A cooled, dark measuring chamber has a flat lid that comes off for service. Design what seals it against light and warm air.

From the chamber's centre, in mm: the walls' upper edges form a rectangle 338 × 196 outside, and are 8 thick. The lid is 338 × 204. Six M4 screws pass into the long walls at x −130, 0 and 130, y ±94. When they are tight, the lid's underside is to lie 1.4 above the walls; neither lid nor walls have a stop for this.

The edges are milled but the four walls can differ in height by a few tenths. The chamber runs between 19 and 35 °C. The lid may be opened a few times a year and the seal should go back on. 150 a year.

The seal has to follow small steps between four walls and pass no light, so it must be soft, black and without open pores. I take closed-cell foam 2 mm thick. At 1.4 mm it is squeezed by 30 %, and a wall a few tenths low still touches it.

It is one closed frame, since a strip would leave a joint at some corner for light to find. Outside it measures 338 × 200 mm, inside 322 × 176 mm.

Over the end walls it is as wide as the wall, 8 mm. Along the sides it is 12 mm, 2 mm over each edge of the wall, because the screws pass through there. A 6 mm hole then leaves 3 mm of foam on either side instead of 1 mm. The screws also hold the frame in place, so it needs no glue and can be used again after the lid has been off. It is cut by laser, which needs no die at this volume.

The foam alone can't hold the lid at 1.4 mm. Squeezed by 30 %, the foam pushes back with at most about 0.1 N/mm², which on 8100 mm² of wall is 810 N or some 135 N for each screw, while a tight M4 screw pulls with over 1000 N. It would crush the foam, which then may not seal a second time. So the six holes are 6 mm wide, each for a steel sleeve 6 mm outside, 4.2 mm inside and 1.4 mm long, on which the lid comes to rest. The six sleeves are parts of their own and go on the parts list with the frame.

The part in CadQuery (millimetres):

```python
"""Lid gasket."""

import cadquery as cq

SIDES = (-1, 1)
PLATE = 8
CHAMBER_X0 = -138
CHAMBER_X1 = 200
CHAMBER_W = 196
INSIDE_W = CHAMBER_W - 2 * PLATE
CHAMBER_X = (CHAMBER_X0 + CHAMBER_X1) / 2
CHAMBER_L = CHAMBER_X1 - CHAMBER_X0
WALL_Y = (CHAMBER_W - PLATE) / 2
EDGE_SCREWS = [CHAMBER_X + k * 130 for k in (-1, 0, 1)]
GASKET_T = 2
SLEEVE_D = 6  # a steel sleeve round each screw, 1.4 long, stops the lid


def shifted(points, at):
    return [(a + at[0], b + at[1]) for a, b in points]


WALL_SCREWS = [(x, s * WALL_Y) for s in SIDES for x in EDGE_SCREWS]
LID_SCREWS = shifted(WALL_SCREWS, (-CHAMBER_X, 0))


def make_lid_gasket():
    opening = (
        cq.Workplane("XY")
        .rect(CHAMBER_L - 2 * PLATE, INSIDE_W - 4)
        .extrude(GASKET_T)
        .edges("|Z")
        .fillet(3)
    )
    sleeves = (
        cq.Workplane("XY")
        .pushPoints(LID_SCREWS)
        .circle(SLEEVE_D / 2)
        .extrude(GASKET_T)
    )
    return (
        cq.Workplane("XY")
        .rect(CHAMBER_L, CHAMBER_W + 4)
        .extrude(GASKET_T)
        .edges("|Z")
        .fillet(3)
        .cut(opening)
        .cut(sleeves)
    )


result = make_lid_gasket()
```
